- A raised drawing for the sign on an ice cream kiosk: a hand that holds a cone, in the style of bent neon tube. It must read from across a hall.
- It sits on the flat front of a pink acrylic sign, in a field 250 mm wide and 320 mm high. Datum: the field's lower left corner. The sign's scalloped edge cuts off the upper left corner, beyond a line from point to point through (0, 104), (44, 123), (48, 186), (100, 276), (169, 309) and (175, 320).
- Three small separate marks share the field and must stay clear: two dashes, each 34 x 10 mm, with centres at (207, 294) and (225, 274), and a 13 mm dot at (204, 260).
- High on the kiosk's front, 2.03 to 2.29 m over the floor, where a tall adult can still touch it; indoors, dusted now and then. It carries its own weight and at times the pull of a hand.
- One for each kiosk, 300 a year.

Bent tube would need many loose pieces and careful placing. I draw the hand and cone in strokes of one width, 10 mm with round ends, and let every stroke run into the next. The whole figure is then a single piece, about 205 mm wide and 268 mm high, which is bonded to the sign in one go. Its whole back is bonded, about 100 cm², but a hand pulls at the end of one stroke. There 100 N fall on little more than the last 10 mm, about 1 cm²: 1 N/mm² on average and some 3 N/mm² at the very tip. That needs a rigid two-part acrylic cement, which holds over 10 N/mm², and not foam tape. The figure is annealed before it is bonded, as cement can craze laser-cut edges.

Thumb and fingers are closed loops, and the cone and its swirl are chains of arcs and short straights. The figure is 8 mm thick, so the strokes stand out from the sign and cast an edge.

Opal acrylic looks like pale tube against the pink. It is laser-cut from sheet, which follows the curves without a tool and leaves clean sides. The marks at the upper right stay separate.

The part in build123d (millimetres):

```python
"""Neon figure. x runs from the kiosk's middle and z from the floor: the field's lower left corner is at x = -580, z = 2020.
The back lies on y = 0, against the sign, and the front looks to -y."""

from build123d import *

NEON_W, NEON_T = 10, 8
NEON_ARCS = [((-436, 2289), (-410, 2262), (-406, 2212)), ((-436, 2289), (-450, 2268), (-467, 2252)), ((-467, 2252), (-496, 2231), (-487, 2200)),
             ((-487, 2200), (-506, 2173), (-487, 2149)), ((-396, 2212), (-376, 2180), (-396, 2151)), ((-474, 2061), (-445, 2031), (-419, 2064))]
NEON_STROKES = [((-429, 2212), (-396, 2212)), ((-487, 2200), (-462, 2201)), ((-487, 2149), (-467, 2150)), ((-416, 2151), (-396, 2151)),
                ((-487, 2149), (-486, 2135)), ((-396, 2151), (-401, 2129)), ((-481, 2097), (-474, 2061)), ((-571, 2080), (-504, 2107)), ((-552, 2033), (-477, 2070))]
NEON_THUMB, NEON_FINGERS = ((-486, 2116), 48), ((-410, 2096), 78, 42, 72)  # centre and size; centre, length, width and slant
WAYS = {"x": (1, 0, 0), "y": (0, 1, 0), "z": (0, 0, 1)}


def across(axis, at):
    return {"x": Plane.YZ.offset(at), "y": Plane.XZ.offset(-at), "z": Plane.XY.offset(at)}[axis]


def pad(axis, start, end, sketch, mode=Mode.ADD):
    extrude(across(axis, start) * sketch, amount=end - start, dir=WAYS[axis], mode=mode)


def discs(points, d, bore=0):
    with BuildSketch() as sketch, Locations(*points):
        Circle(d / 2)
        if bore:
            Circle(bore / 2, mode=Mode.SUBTRACT)
    return sketch.sketch


def disc(d, bore=0, at=(0, 0)):
    return discs([at], d, bore)


def slots(points, length, width, angle=0):
    with BuildSketch() as sketch, Locations(*points):
        SlotOverall(length, width, rotation=angle)
    return sketch.sketch


(thumb, d), (fingers, length, width, slant) = NEON_THUMB, NEON_FINGERS
arcs = [Edge.make_three_point_arc(*points) for points in NEON_ARCS]
with BuildSketch() as strokes:
    for arc in arcs:
        SlotArc(arc, NEON_W)
    for a, b in NEON_STROKES:
        SlotCenterPoint(((a[0] + b[0]) / 2, (a[1] + b[1]) / 2), b, NEON_W)
    add(disc(d, d - 2 * NEON_W, thumb))
    add(slots([fingers], length, width, slant) - slots([fingers], length - 2 * NEON_W, width - 2 * NEON_W, slant))
with BuildPart() as figure:
    pad("y", -NEON_T, 0, strokes.sketch)

result = figure.part
```
